The last gear of a micro servo turns the horn and a position sensor. Z runs along its axis from the support that backs it, upward (mm).
- Bearings: bores of 3.0 (Z 2.1 to 4.3) and 1.2 (Z -5.1 to -3.9), taking 41 and 19 N.
- Driver: steel pinion, 8 teeth, module 0.25, 20 degrees, shift +0.4, axis 4.05 toward -X, Z -0.2 to 1.6; reduction 3:1. A wheel of 3.28 radius turns with it just below. Another, of 3.33 radius, turns about the same axis, Z -3.35 to -2.5.
- Travel is 60 degrees each way. A fixed stop, 1.6 wide, from 2.1 radius outward on +X, must catch it at 66.
- Horn: 20-ridge socket, 2.9 across, Z 4.45 to 7.15, with an M1.6 screw.
- Sensor: 1.2 D-hole, flat 0.4 from the axis, Z -7.25 to -5.65.
- Housing radius: 3.4.
- Blocked torque: 78 mN m.
- 200,000 a year.

Blocked, the teeth take 78 / 3.0 = 26 N. On 1.5 mm of face that is about 265 MPa, so the gear is steel. Metal injection moulding forms sector, stem, ridges and flat together; it is then tapped M1.6 and case hardened.

With limited travel I keep only a sector of the 24-tooth wheel. Its solid ends meet the stop at 66 degrees, and a 3.5 mm hub passes inside it. A recess 0.8 mm deep under the sector thins the thick middle.

Both bearing surfaces are ground, to 2.985 and 1.185 mm, for 0.015 mm of play.

The neighbouring wheel limits the stem. At 1.3 mm diameter it clears the tips by 4.05 - 3.28 - 0.65 = 0.12 mm. Beside the lower, larger wheel it is already down to 1.185 mm, and clears by 4.05 - 3.33 - 0.59 = 0.13 mm. The lower bearing's 19 N bends it with about 390 MPa at the hub, where a 0.15 mm fillet eases the corner. The hardened steel carries that.

CAD program (build123d, mm):

```python
"""Output gear. Z = 0 is the underside of its sector, 0.05 above the support; the heights in the constants count from the servo's base, 15.5 below that."""

import math
from build123d import *

UP = (Align.CENTER, Align.CENTER, Align.MIN)
DOWN = (Align.CENTER, Align.CENTER, Align.MAX)
SIDES = (1, -1)
FINE_PLAY = 0.015  # on the diameter, at the two ground journals
SLIP_PLAY = 0.02
END_PLAY = 0.05  # between the turning pieces and at their ends
TOWER_D = 8
STOP_ANGLE = 66  # each way from neutral
STOP_WIDE = 1.6
STAGES = [
    (0.15, 10, 19, 0.3, -0.3, 0.012, 0.012),
    (0.15, 11, 43, 0.3, -0.3, 0.012, 0.012),
    (0.2, 9, 31, 0.33, -0.07, 0.012, 0.012),
    (0.2, 9, 31, 0.35, -0.09, 0.004, 0.024),
    (0.25, 8, 24, 0.4, -0.19, 0.004, 0.02),
]
PRESSURE_ANGLE = 20
OUTPUT_FOOT, OUTPUT_WIDE = 15.5, 1.5
OUTPUT_HUB_D, SECTOR_END = 3.5, 0.5  # the sector's solid ends meet the stop
RECESS_FROM, RECESS_TO, RECESS_DEEP = 1.45, 2.1, 0.8  # under the sector
STEM_D, STEM_FOOT, STEM_GROUND_TO, STEM_ROOT = 1.3, 8.4, 13.2, 0.15
KEY_FLAT, KEY_L = 0.4, 1.7  # the flat that turns the potentiometer, from the axis
LOWER_BUSH_BORE = 1.2
CORE_DEEP, GRIND_STOCK = 5.5, 0.02
SPLINE_TEETH, SPLINE_ROOT, SPLINE_D = 20, 2.55, 2.9
SPLINE_FOOT, SPLINE_TOP = 19.85, 22.6
BUSH_BORE = 3
BUSH_FOOT = 17.55
OUTPUT_SHOULDER = BUSH_FOOT - 2 * END_PLAY
JOURNAL_D, LOWER_JOURNAL_D = BUSH_BORE - FINE_PLAY, LOWER_BUSH_BORE - FINE_PLAY
THREAD = 1.6
THREAD_PITCH = 0.35
TAP_DRILL = THREAD - THREAD_PITCH
TAPPED_DEEP = 2.6


def involute(module, count, shift, backlash):
    """The outline of a spur gear with rounded roots, a tooth on +X."""
    angle = math.radians(PRESSURE_ANGLE)
    base = module * count / 2 * math.cos(angle)
    root, foot, tip = (module * (count / 2 + shift + height) for height in (-1.25, -1, 1))
    start = max(base, foot)
    half_tooth = (math.pi / 2 + 2 * shift * math.tan(angle) - backlash / module) / count + math.tan(angle) - angle

    def flank(radius, tooth, side):
        roll = math.acos(min(base / radius, 1))
        turn = 2 * math.pi * tooth / count + side * (half_tooth - math.tan(roll) + roll)
        return radius * math.cos(turn), radius * math.sin(turn)

    with BuildSketch() as gear:
        with BuildLine():
            for tooth in range(count):
                for side in SIDES:
                    ThreePointArc(*(flank(r, tooth, side) for r in (start, (start + tip) / 2, tip)))
                    if foot < base:
                        Line(flank(foot, tooth, side), flank(base, tooth, side))
                Line(flank(tip, tooth, -1), flank(tip, tooth, 1))
                ThreePointArc(flank(foot, tooth, 1), Vector(root, 0).rotate(Axis.Z, (tooth + 0.5) * 360 / count), flank(foot, tooth + 1, -1))
        make_face()
    return gear.sketch


def wheel(stage):
    module, _, count, _, shift, _, backlash = STAGES[stage]
    return involute(module, count, shift, backlash)


def serration(count, root_d, tip_d):
    """Straight ridges round a shaft, one of them on +X."""
    corners = [(root_d, -3 / 8), (tip_d, -1 / 8), (tip_d, 1 / 8), (root_d, 3 / 8)]
    with BuildSketch() as section:
        Polygon(*[Vector(d / 2, 0).rotate(Axis.Z, (k + part) * 360 / count) for k in range(count) for d, part in corners], align=None)
    return section.sketch


def spline(play=0.0):
    return serration(SPLINE_TEETH, SPLINE_ROOT + play, SPLINE_D + play)


def d_shape(d, flat):
    """The section of the output's stem at its flat."""
    with BuildSketch() as section:
        Circle(d / 2)
        with Locations((flat, 0)):
            Rectangle(d, d, align=(Align.MIN, Align.CENTER), mode=Mode.SUBTRACT)
    return section.sketch


def sector():
    """The output wheel, cut back to its hub where the stop passes"""
    module, _, count, _, shift, *_ = STAGES[4]
    with BuildSketch() as section:
        add(wheel(4))
        with Locations(Rot(Z=STOP_ANGLE) * Pos(0, STOP_WIDE / 2)):
            Rectangle(TOWER_D, SECTOR_END, align=(Align.MIN, Align.MIN))
            Rectangle(2 * TOWER_D, TOWER_D, align=(Align.CENTER, Align.MAX), mode=Mode.SUBTRACT)
        Circle(module * (count / 2 + shift + 1) - SLIP_PLAY / 4, mode=Mode.INTERSECT)
        split(bisect_by=Plane.XZ, keep=Keep.BOTTOM)
        mirror(about=Plane.XZ)
        Circle(OUTPUT_HUB_D / 2)
    return section.sketch


def sector_recess():
    with BuildSketch() as section:
        Circle(RECESS_TO)
        Circle(RECESS_FROM, mode=Mode.SUBTRACT)
        with Locations((-SECTOR_END, 0)):
            Rectangle(TOWER_D, TOWER_D, align=(Align.MAX, Align.CENTER), mode=Mode.INTERSECT)
    return section.sketch


def output_blank(stock=GRIND_STOCK):
    """The output gear as sintered: stem, sector, hub, journal and spline, with stock on both journals"""
    foot, journal, top = (z - OUTPUT_FOOT for z in (STEM_FOOT, SPLINE_FOOT, SPLINE_TOP))
    with BuildPart() as gear:
        extrude(Plane.XY.offset(journal) * spline(), top - journal)
        with Locations((0, 0, top)):
            Cone(SPLINE_ROOT / 2 + top, SPLINE_ROOT / 2 - SLIP_PLAY, top, align=DOWN, mode=Mode.INTERSECT)
        Cylinder(JOURNAL_D / 2 + stock, journal, align=UP)
        Cylinder(OUTPUT_HUB_D / 2, OUTPUT_SHOULDER - OUTPUT_FOOT, align=UP)
        extrude(sector(), OUTPUT_WIDE)
        Cylinder(STEM_D / 2, OUTPUT_FOOT - STEM_GROUND_TO, align=DOWN)
        fillet(gear.edges().filter_by(GeomType.CIRCLE).filter_by(lambda edge: math.isclose(edge.radius, STEM_D / 2)).sort_by(Axis.Z)[-1], STEM_ROOT)
        Cylinder(LOWER_JOURNAL_D / 2 + stock, -foot - KEY_L, align=DOWN)
        with BuildPart():
            extrude(Plane.XY.offset(foot) * d_shape(LOWER_JOURNAL_D + 2 * stock, KEY_FLAT), KEY_L)
            with Locations((0, 0, foot)):
                Cone(KEY_FLAT - END_PLAY, KEY_FLAT - END_PLAY + KEY_L, KEY_L, align=UP, mode=Mode.INTERSECT)
        extrude(sector_recess(), RECESS_DEEP, mode=Mode.SUBTRACT)
        with Locations((0, 0, top)):
            Hole(TAP_DRILL / 2, CORE_DEEP)
    return gear.part


with BuildPart() as gear:
    add(output_blank(stock=0))
    with Locations((0, 0, SPLINE_TOP - OUTPUT_FOOT)):
        Hole(THREAD / 2, TAPPED_DEEP)

result = gear.part
```
